Please draw the carrier for a robot thumb's sideways joint. It holds the swing motor above and below, and is bolted behind the thumb's fork. Datum: swing axis (z), y back toward the wrist; mm.

- Swing motor: discs 20.5 across, faces at z ±19, eight M2 threads on a 16 circle. One has a boss 7.8 across, 2 proud. The motor goes in from the front.
- Fork: web at y 20 to 22. Its flanges run back to y 24.5, at z ±15.5 to ±17.5.
- Spacer behind the web: y 22 to 28, 19.5 wide, 26.5 high. Four M2 bolts pass through at x ±5.5, z ±8, with nuts 1.6 high behind the carrier.
- Base motor: its nose sweeps R20.4 about a crosswise axis at y 52.
- Two leads, 3 thick, run along the lower arm's edges and need tying.

The thumb's pad, 85 ahead of the swing axis, takes 29 N downward. Ten a year.

The carrier has to hook round the fork from behind, in thin layers, so I bend it from 1.5 mm 5052 sheet. The 29 N over 85 mm is 2.5 N m, which the two arms take as 65 N each way, 38 mm apart.

The arms are 20 mm wide and 38.3 mm apart inside. They pass the fork's flanges with 1.6 mm to spare. The web lies on the spacer and ends at y 29.5, which leaves 2.1 mm to the base motor's sweep at 31.6. The nuts fit in there, 8 mm above and below the middle, where the sweep already curves away.

Flanges stiffen the web. At their ends they are 4.7 mm deep, which leaves 0.3 mm to the fork's flanges. Over the middle 30 mm, between those flanges, they deepen to 6.5 mm, which also gives them something to lie on the die by.

Open slots 8.6 mm wide let the arms slide over the boss, with five screw holes round each. A window in each arm lets a cable tie pass round the strip beside it.

The model, in CadQuery:

```python
"""Cross link. Here the swing axis lies along x, and the brief's x along z; y is the same."""

import cadquery as cq

BENT_PLAY = 0.15
M2_CLEAR = 2.2
MID_HORN = (20.5, 3, 16, 8, 2)
TWIN_FACE = 19
CROSS_LINK = (1.5, TWIN_FACE + BENT_PLAY, 29.5, 20, 4.7)
CROSS_TONGUE = (15, 6.5)  # between the fork's flanges they run deeper: half length and depth
ARM_PAST, ARM_CORNER, ARM_NOTCH, FLANGE_CORNER = 2.7, 2, 4.3, 1.5
WINDOW_Y, WINDOW = 17, (9.5, 5.5, 1)
CROSS_BOLT_X, CROSS_BOLT_Z = 5.5, 8  # their heads lie flush in the fork's face, where the servo's corners swing past
WEB_EYE = 6


def channel(plane, half, reach, end, sheet):
    """The section of a sheet bent to a U: the web's face at y = reach, the legs' ends at y = end."""
    bend = 2 * sheet
    return (
        cq.Workplane(plane)
        .moveTo(half, end)
        .lineTo(half, reach - bend)
        .tangentArcPoint((half - bend, reach), relative=False)
        .lineTo(bend - half, reach)
        .tangentArcPoint((-half, reach - bend), relative=False)
        .lineTo(-half, end)
        .lineTo(sheet - half, end)
        .lineTo(sheet - half, reach - bend)
        .tangentArcPoint((bend - half, reach - sheet), relative=False)
        .lineTo(half - bend, reach - sheet)
        .tangentArcPoint((half - sheet, reach - bend), relative=False)
        .lineTo(half - sheet, end)
        .close()
    )


def flange_step(half, depth):
    """Half the length and the depth of a bracket's flanges, or of the tongue in their middle."""
    return (
        cq.Workplane("XY", origin=(0, reach, 0))
        .box(2 * half, 2 * depth, 2 * width)
        .edges("|Z")
        .fillet(FLANGE_CORNER)
    )


horn = MID_HORN
sheet, inner, reach, width, flange = CROSS_LINK

flanged_web = (
    channel("ZY", width / 2 + 2 * sheet, reach, reach / 2, sheet)
    .extrude(inner - sheet, both=True)
    .intersect(flange_step(inner - sheet, flange).union(flange_step(*CROSS_TONGUE)))
)

arm_notch = (
    cq.Workplane("YZ")
    .center(-ARM_PAST, 0)
    .slot2D(2 * ARM_PAST + 2 * ARM_NOTCH, 2 * ARM_NOTCH)
    .extrude(2 * inner, both=True)
)
arm_holes = (
    cq.Workplane("YZ")
    .polarArray(horn[2] / 2, -90, 180, 5)
    .circle(horn[4] / 2 + 0.1)
    .extrude(2 * inner, both=True)
)
window = (
    cq.Workplane("YZ")
    .center(WINDOW_Y, 0)
    .rect(WINDOW[0], WINDOW[1])
    .extrude(2 * inner, both=True)
    .edges("|X")
    .fillet(WINDOW[2])
)
web_cuts = (
    cq.Workplane("XZ", origin=(0, reach, 0))
    .rarray(2 * CROSS_BOLT_Z, 2 * CROSS_BOLT_X, 2, 2)
    .circle(M2_CLEAR / 2)
    .moveTo(0, 0)
    .circle(WEB_EYE / 2)
    .extrude(sheet)
)

result = (
    channel("XY", inner + sheet, reach, -ARM_PAST, sheet)
    .extrude(width / 2, both=True)
    .cut(arm_notch)
    .edges("|X and <Y")
    .fillet(ARM_CORNER)
    .cut(arm_holes)
    .cut(window)
    .union(flanged_web)
    .cut(web_cuts)
)
```
